This part ties a hitch rail in a pickup bed to the left side of the chassis frame. Take the datum where the frame's upright outer face meets the underside of the bed floor, at 90°. One or two 12.7 mm rail bolts come down through the floor between about 35 and 80 mm out from the frame, depending on the truck. Where there are two, they are in line and 29, 43 or 46 mm apart. Their washers are 27 mm across and need a flat seat. Two 12.7 mm bolts go through the frame's side, where pipes and wiring differ between trucks, so the fitter needs a choice of places and will drill through the part. A hard stop pulls the rail bolts up with 10 kN; the bed bears any downward load. It hangs in road salt, and 20,000 are needed yearly.

An L of 60 × 7 mm S355 strip does the job, pierced, bent and cropped in a progressive die, then powder coated.

The 103 mm foot has three 26 × 14.3 mm slots, centred 40, 58.5 and 77 mm from the frame. In one line they would run together, so the middle one sits along the other edge. The outer two share a line and take any of the three bolt spacings. Gaps of about 5 mm remain between their ranges, and the fitter shifts the rail to suit.

The inside bend radius is 12.7 mm, which just keeps the nearest washer on the flat. The 178 mm leg has four 14.3 mm holes, so the two frame bolts can stand up to 110 mm apart.

With the foot clamped parallel to the rail, the first slot's middle holds (261 + 199) / 36.5 = 12.6 kN. The others hold 8.4 and 6.3 kN and need help from other bolts.

The model, in FreeCAD:

```python
"""Long bracket left, on edge: from the datum corner, x runs down the frame, y outward under the floor and z forward."""

import math

import FreeCAD as App
import Part
from FreeCAD import Vector

CLEAR_D = 14.3  # 9/16 in clearance for 1/2 in bolts
BRACKET_T, BRACKET_W, FOOT_L = 7, 60, 103  # hot-rolled strip, 60 x 7
BRACKET_BEND_R = 12.7  # tight enough to keep the first slot and its washer on the flat
LONG_HOLES = (50, 95, 128, 160)
LEG_END = 18  # past the last hole
FOOT_SLOTS, FOOT_SLOT_L = ((40, 15), (58.5, -15), (77, 15)), 26
LEFT = 1
holes = LONG_HOLES
hand = LEFT

leg_l = holes[-1] + LEG_END
outer_r = BRACKET_BEND_R + BRACKET_T  # both bend radii share one centre
inner_mid = outer_r - BRACKET_BEND_R * math.sqrt(0.5)
outer_mid = outer_r - outer_r * math.sqrt(0.5)

leg_inside = Vector(outer_r, hand * BRACKET_T, 0)
foot_inside = Vector(BRACKET_T, hand * outer_r, 0)
foot_outside = Vector(0, hand * outer_r, 0)
leg_outside = Vector(outer_r, 0, 0)

leg_end = Part.makePolygon([
    leg_outside,
    Vector(leg_l, 0, 0),
    Vector(leg_l, hand * BRACKET_T, 0),
    leg_inside,
])
inner_bend = Part.Arc(leg_inside, Vector(inner_mid, hand * inner_mid, 0), foot_inside).toShape()
foot_end = Part.makePolygon([
    foot_inside,
    Vector(BRACKET_T, hand * FOOT_L, 0),
    Vector(0, hand * FOOT_L, 0),
    foot_outside,
])
outer_bend = Part.Arc(foot_outside, Vector(outer_mid, hand * outer_mid, 0), leg_outside).toShape()

profile = Part.Wire(leg_end.Edges + [inner_bend] + foot_end.Edges + [outer_bend])
bracket = Part.Face(profile).extrude(Vector(0, 0, BRACKET_W))

bolt_holes = [
    Part.makeCylinder(CLEAR_D / 2, 2 * BRACKET_T, Vector(x, -BRACKET_T, BRACKET_W / 2), Vector(0, 1, 0))
    for x in holes
]

foot_slots = []
for along, off in FOOT_SLOTS:
    y, z = hand * along, BRACKET_W / 2 + off
    r = CLEAR_D / 2
    half = FOOT_SLOT_L / 2 - r
    a = Vector(0, y - half, z - r)
    b = Vector(0, y + half, z - r)
    c = Vector(0, y + half, z + r)
    d = Vector(0, y - half, z + r)
    outline = Part.Wire([
        Part.LineSegment(a, b).toShape(),
        Part.Arc(b, Vector(0, y + half + r, z), c).toShape(),
        Part.LineSegment(c, d).toShape(),
        Part.Arc(d, Vector(0, y - half - r, z), a).toShape(),
    ])
    foot_slots.append(Part.Face(outline).extrude(Vector(BRACKET_T, 0, 0)))

result = bracket.cut(bolt_holes + foot_slots)
Part.show(result)
```
